A 0.11 kg depth camera rides on this bar and is tilted by hand, 20° each way, between two fixed cheeks; sizes are from the middle of the tilt axis. The camera is 124 x 29 x 26 mm, centred on the axis's height, its back 6 mm ahead of it with M4 threads at ±47.5, and its plug, with an 11 x 6 neck, enters from below 38 to the right and 11 ahead. The cheeks' inner faces are at ±74, 6 thick, with 8.2 mm holes and, 11 below, curved slots 5.3 wide and 3.4 deep; the left one gets a 1.6 friction washer inside, and outside a 1.6 washer and disc springs that must be pressed to 2.0. Both cheeks are slid on from the sides before they are fixed. A lidar's top lies 28 below the axis, and we need 50 bars a year.

The camera's weight turns the bar with 0.11 × 9.81 × 19 = 21 N mm, so friction can hold it, provided that the spring force is right without adjustment. The journal's length sets it: 1.6 + 6 + 1.6 + 2.0 = 11.2 mm from the lug. An M4 screw clamps a 12 x 1 mm washer on the journal's end, since its own 7.6 mm head would pass through the springs' 8.2 mm holes, and the springs are left at 2.0 mm. Once the washer meets the journal, the screw gets only an eighth of a turn more: the usual 2 N m would press with about 2 / (0.2 × 0.004) = 2500 N on the journal's 34.5 mm², or 72 MPa, and PA12 yields at about 45. The right journal is the same length and floats endwise.

PA12 powder printing makes shelf, back and journals in one piece. The journals are 7.9 mm across. Below each, a 5 mm peg, 4.5 long, runs in the cheek's slot and stops the tilt.

The camera rests on a 4 mm shelf and is screwed to a 6 mm back, 105 wide. A 13 mm notch in the shelf lets the plug in. Each lug has a hexagon pocket for the M4 locknut, and its top is rounded to R14.

CAD program (FreeCAD, mm):

```python
"""Crossbar. The camera's shelf and back, between two rounded lugs; the origin is on the tilt axis, -Y points ahead and +X to the left.

A journal passes through each cheek. The left one carries the washers and springs, and its length sets their force; the right one floats endwise."""

import math

import FreeCAD as App
import Part
from FreeCAD import Vector

SIDES = (1, -1)
M4_CLEAR = 4.5
M4_FLATS = 7
LEAD_IN = 0.5
SLIP = 0.3
POLE_Y = 65
SOCKET_W = 30
CHEEK_IN = 74
CHEEK_Z = 268.5
CHEEK_WALL = 6
TILT_Z = 287
STOP_R = 11
STOP_D = 5
STOP_L = 4.5
JOURNAL_D = 7.9
WASHER_T = 1.6
DISC_STACK = 2
BAR_T, BAR_LUG_IN, BAR_LUG_STEP, BAR_LUG_H, BAR_LUG_TOP, BAR_LUG_R = 4, 59, 68, 9, 18, 14
BAR_BACK_W, BAR_BACK_T, PIVOT_NUT_X = 105, 6, 69
CAMERA_DEPTH = 26
CAMERA_Y = 33
CAMERA_HOLES = 95
PORT_X = -38
PORT_Y = 54

OUTWARD = Vector(1, 0, 0)


def peg(d, length, z):
    """A peg outward from the left end of the bar at height z, with its lead-in."""
    shank = Part.makeCylinder(d / 2, length - LEAD_IN, Vector(BAR_END, 0, z), OUTWARD)
    tip = Part.makeCone(d / 2, d / 2 - LEAD_IN, LEAD_IN, Vector(BAR_END + length - LEAD_IN, 0, z), OUTWARD)
    return shank.fuse(tip)


BAR_END = CHEEK_IN - WASHER_T
DISC_X = CHEEK_IN + CHEEK_WALL + WASHER_T
JOURNAL_END = DISC_X + DISC_STACK
CAMERA_BACK = CAMERA_Y + CAMERA_DEPTH

under, front, back = CHEEK_Z - TILT_Z, -SOCKET_W / 2, CAMERA_BACK - POLE_Y

# shelf
shelf = Part.makeBox(2 * BAR_END, SOCKET_W, BAR_T, Vector(-BAR_END, front, under))
port_d = PORT_Y - POLE_Y - front + 3.5
shelf = shelf.cut(Part.makeBox(13, 2 * port_d, BAR_T, Vector(PORT_X - 13 / 2, front - port_d, under)))

# camera back
plate = Part.makeBox(BAR_BACK_W, BAR_BACK_T, 8 - under, Vector(-BAR_BACK_W / 2, back, under))
corners = [e for e in plate.Edges
           if e.CenterOfMass.z > 8 - 0.01 and abs(e.CenterOfMass.x) > BAR_BACK_W / 2 - 0.01]
plate = plate.makeFillet(5, corners)
for side in SIDES:
    plate = plate.cut(Part.makeCylinder(M4_CLEAR / 2, BAR_BACK_T, Vector(side * CAMERA_HOLES / 2, back, 0), Vector(0, 1, 0)))

# left lug
profile = [(BAR_LUG_IN, under), (BAR_END, under), (BAR_END, BAR_LUG_TOP + 1), (BAR_LUG_STEP, BAR_LUG_TOP + 1),
           (BAR_LUG_STEP, BAR_LUG_H), (BAR_LUG_IN, BAR_LUG_H), (BAR_LUG_IN, under)]
lug = Part.Face(Part.makePolygon([Vector(x, back, z) for x, z in profile])).extrude(Vector(0, -front - back, 0))
corner = Vector(BAR_LUG_IN, (back - front) / 2, BAR_LUG_H)
lug = lug.makeFillet(3, [e for e in lug.Edges if e.CenterOfMass.distanceToPoint(corner) < 0.01])

arch = Part.makeBox(2 * CHEEK_IN, SOCKET_W, BAR_LUG_TOP - under + STOP_D, Vector(-CHEEK_IN, front, under - STOP_D))
shoulders = [e for e in arch.Edges
             if e.CenterOfMass.z > BAR_LUG_TOP - 0.01 and abs(e.CenterOfMass.y) > SOCKET_W / 2 - 0.01]
arch = arch.makeFillet(BAR_LUG_R, shoulders)
lug = lug.common(arch)

stop, journal = peg(STOP_D, STOP_L, -STOP_R), peg(JOURNAL_D, JOURNAL_END - BAR_END, 0)
lug = lug.fuse(stop).fuse(journal)

# pocket for an M4 locknut
nut_r = (M4_FLATS + SLIP) / 2 / math.cos(math.radians(30))
hexagon = [Vector(BAR_LUG_IN, nut_r * math.cos(math.radians(60 * i)), nut_r * math.sin(math.radians(60 * i)))
           for i in range(6)]
pocket = Part.Face(Part.makePolygon(hexagon + hexagon[:1])).extrude(Vector(PIVOT_NUT_X - BAR_LUG_IN, 0, 0))
bore = Part.makeCylinder((4 + SLIP) / 2, JOURNAL_END - BAR_LUG_IN, Vector(BAR_LUG_IN, 0, 0), OUTWARD)
lug = lug.cut(pocket).cut(bore)

bar = shelf.multiFuse([plate, lug, lug.mirror(Vector(0, 0, 0), OUTWARD)])

result = bar.removeSplitter()
Part.show(result)
```
